A plasma cutting table stands on six M24 levelling screws, heads down. Design the pad between each head and the workshop's concrete floor.

- Screw head: hexagon, 36 mm across flats, 15 mm high. It must turn on the pad under load while a spanner holds it, and must not wander off.
- Load: table 3,740 kg and sheet 1,390 kg. On an uneven floor only three feet may bear, two on one side and one on the other, which then takes half: 5,130 x 9.81 / 2 = 25.2 kN.
- Height: the screw's lock nut sits 66 mm above the floor. Pad, head and levelling travel share that space.
- Dust and hot dross lie on the floor.
- Quantity: 240 a year.

A bare screw head would press on the floor with 25,200 N / 1,122 mm² = 22 MPa, and would grind into it when turned. A pad of 105 mm diameter brings that down to 25,200 / 8,659 = 2.9 MPa.

The head sits in a round recess of 43 mm. Its corners measure 41.6 mm, so it turns freely but stays centred. The recess is only 5 mm deep, which leaves 10 mm of the head above the rim for the spanner.

Under the head the steel is 17 mm thick. Bending is greatest there and fades toward the edge, so the top slopes down to a rim of 8 mm. With the head in place the stack is 32 mm high, and 34 mm remain below the lock nut for levelling.

Every face is round, so the pad is turned from a sawn slug of S235 in two chuckings, then blacked.

The model, in CadQuery:

```python
"""Foot pad. The levelling screw's head turns in its recess."""

import cadquery as cq

PAD_D, PAD_RIM, PAD_H, PAD_CROWN_D, PAD_RECESS_D, PAD_SEAT = 105, 8, 22, 54, 43, 17

# A profile of (radius, z) revolved about z.
result = (
    cq.Workplane("XZ")
    .polyline([
        (0, 0),
        (PAD_D / 2, 0),
        (PAD_D / 2, PAD_RIM),
        (PAD_CROWN_D / 2, PAD_H),
        (PAD_RECESS_D / 2, PAD_H),
        (PAD_RECESS_D / 2, PAD_SEAT),
        (0, PAD_SEAT),
    ])
    .close()
    .revolve(360, (0, 0, 0), (0, 1, 0))
)
```
